Stacked 42 mm high, these sheets form the twelve teeth of a servo motor's stator, round a ten-pole rotor 32.2 mm across that turns at 3,000 rpm, and up to 6,000. Measured from the motor's axis, wound bobbins with a window 4.1 mm wide must slide onto the teeth from outside and sit between radius 16.9 and 24.4, after which a yoke ring of 50.8 mm bore is pushed over the teeth, which enter notches 4.1 mm wide that end at radius 25.875. The teeth carry the reaction to 4.5 N m, and 2.4 million sheets are needed a year.

The field in the teeth alternates at 250 Hz, and at 500 Hz at top speed, so I use thin electrical steel, M270-35A, punched from varnished strip and bonded in the stack.

The bobbins come from outside, so the teeth are parallel, 4 mm wide, with no heads at their outer ends. At the bore they must still hold together as one piece. A bridge 0.35 mm thick joins each tooth to the next. It shorts some flux, but with 9% of a tooth's section it saturates early.

The bore is 33 mm, which leaves the rotor 0.4 mm all round. The teeth end at radius 25.9, 0.025 mm more than the notches allow, so the yoke presses on them and leaves no air gap in the flux's way. Corners of 0.2 mm radius spare the punch and help the teeth into the notches.

The model, in build123d:

```python
"""Star lamination."""

from math import cos, radians, sin, sqrt
from build123d import *

SHEET = 0.35
TEETH = 12
STATOR_BORE = 33
BRIDGE_D = 33.7
TOOTH_W = 4
TOOTH_ROOT = 16.85
TOOTH_END = 25.9
SHEET_R = 0.2


def polar(r, angle):
    return r * cos(radians(angle)), r * sin(radians(angle))


corners = []
for k in range(TEETH):
    turn = Rot(0, 0, 360 * k / TEETH)
    tooth = [(TOOTH_ROOT, -TOOTH_W / 2), (TOOTH_END, -TOOTH_W / 2), (TOOTH_END, TOOTH_W / 2), (TOOTH_ROOT, TOOTH_W / 2), polar(BRIDGE_D / 2, 180 / TEETH)]
    corners += [(turn * Pos(*p)).position for p in tooth]
with BuildPart() as star:
    with BuildSketch() as outline:
        Polygon(*corners, align=None)
        fillet([v for v in outline.vertices() if BRIDGE_D / 2 + 0.01 < sqrt(v.X ** 2 + v.Y ** 2) < TOOTH_END], SHEET_R)
        fillet([v for v in outline.vertices() if sqrt(v.X ** 2 + v.Y ** 2) > TOOTH_END], SHEET_R)
        Circle(STATOR_BORE / 2, mode=Mode.SUBTRACT)
    extrude(amount=SHEET)

result = star.part
```
